- Job: top flange of a welded robot pedestal; it carries a long steel beam.
- Datum: the column's axis and the plate's upper face. x runs along the beam, z up.
- Below, welded on: a column of 200 x 150 mm, and a 15 mm rib on the centreline from x = 100 to 585.
- Above: the beam, 150 mm wide, its corners rounded to 14 mm, with M10 threads at x = -160, 150, 360 and 575, y = ±52, and 8.05 mm dowel holes at x = -130 and 610, y = 30.
- On the side y = 80, 6 mm below the datum face: an electrical box, held by M5 screws at x = 310, 450 and 590, and its earth screw at x = 550.
- Load: a 120 kg carriage whose centre reaches x = 1,364, and a twist of 520 N m about the beam's length.
- Indoors. 300 a year.

The plate must weld to column and rib, so it is mild steel S235, laser-cut. It is 845 x 160 mm, which leaves 5 mm on each side of the column for the weld and puts the box's screws on the side y = 80.

The thickness is 12 mm. An M5 thread in the edge then keeps 3.5 mm of steel above and below it, and a countersunk M10 head, 5.7 mm deep, leaves 6.3 mm under it.

The twist is the larger load on the screws. Four on one side, about 113 mm from the beam's far bearing edge, share 520 / 0.113 = 4.6 kN, or 1.2 kN each, which is little for M10. The six inner screws are countersunk from below; the outboard pair has plain 11 mm holes.

Welding pulls the plate, so dowel holes, countersinks and threads are made afterwards, in a jig. The dowels are pressed into 7.98 mm holes and slip into the beam, which therefore returns to its place after service.

CAD program (FreeCAD, mm):

```python
"""Head plate."""

import math
import FreeCAD as App
import Part
from FreeCAD import Vector

Y = Vector(0, 1, 0)
Z = Vector(0, 0, 1)
PITCH = {3: 0.5, 4: 0.7, 5: 0.8, 6: 1, 8: 1.25, 10: 1.5, 12: 1.75, 16: 2}
TAP_DRILL = {3: 2.5, 4: 3.3, 5: 4.2, 6: 5, 8: 6.8, 10: 8.5, 12: 10.2, 16: 14}
CLEAR = {3: 3.4, 4: 4.5, 5: 5.5, 6: 6.6, 8: 9, 10: 11, 12: 13.5, 16: 17.5}
LEAD_IN = 0.5
DOWEL_PRESS = 0.02


def grid(xs, ys, zs):
    """Every point that has one of these coordinates along each axis."""
    return [Vector(x, y, z) for x in xs for y in ys for z in zs]


def pair(half, middle=0):
    return [middle - half, middle + half]


def moved(points, x=0, y=0, z=0):
    return [p + Vector(x, y, z) for p in points]


HEAD_X0, HEAD_X1, HEAD_W, HEAD_T = -200, 645, 160, 12
BEAM_Z = 535
HEAD_BOLTS, SUNK_BOLTS = grid([575], pair(52), [0]), grid([-160, 150, 360], pair(52), [0])
HEAD_DOWELS = grid([-130, 610], [30], [0])
BOX = Vector(450, HEAD_W / 2, 400)
BOX_SCREWS = grid([-140, 0, 140], [0], [BEAM_Z - HEAD_T / 2 - BOX.z])
FRAME_EARTH = Vector(100, 0, BOX_SCREWS[0].z)


def drill(places, way, d, depth):
    """Round holes, one at each place; way points out of the face."""
    return [Part.makeCylinder(d / 2, depth, p, way * -1) for p in places]


def seat(places, way, d, depth):
    """A reamed or bored hole with its lead-in."""
    lead_ins = [Part.makeCone(d / 2 + LEAD_IN, d / 2, LEAD_IN, p, way * -1) for p in places]
    return drill(places, way, d, depth) + lead_ins


def tap(places, way, d, depth):
    """A blind thread, with its pilot hole three pitches deeper."""
    core, floor = TAP_DRILL[d] / 2, depth + 3 * PITCH[d]
    tips = [Part.makeCone(core, 0, core * math.tan(math.radians(20)), p - way * floor, way * -1) for p in places]
    return drill(places, way, d, depth) + drill(places, way, 2 * core, floor) + tips


def countersink(places, way, d, depth):
    heads = [Part.makeCone(1.12 * d, CLEAR[d] / 2, 1.12 * d - CLEAR[d] / 2, p, way * -1) for p in places]
    return drill(places, way, CLEAR[d], depth) + heads


def about(origin, points):
    return [origin + p for p in points]


plate = Part.makeBox(HEAD_X1 - HEAD_X0, HEAD_W, HEAD_T, Vector(HEAD_X0, -HEAD_W / 2, -HEAD_T))
plate = plate.makeFillet(6, [e for e in plate.Edges if e.BoundBox.ZLength > HEAD_T / 2])

holes = drill(HEAD_BOLTS, Z, CLEAR[10], HEAD_T)
holes += countersink(moved(SUNK_BOLTS, z=-HEAD_T), Z * -1, 10, HEAD_T)
holes += seat(HEAD_DOWELS, Z, 8 - DOWEL_PRESS, HEAD_T)
holes += tap(about(BOX - Z * BEAM_Z, BOX_SCREWS + [FRAME_EARTH]), Y, 5, 12)
for hole in holes:
    plate = plate.cut(hole)

result = plate.removeSplitter()
Part.show(result)
```
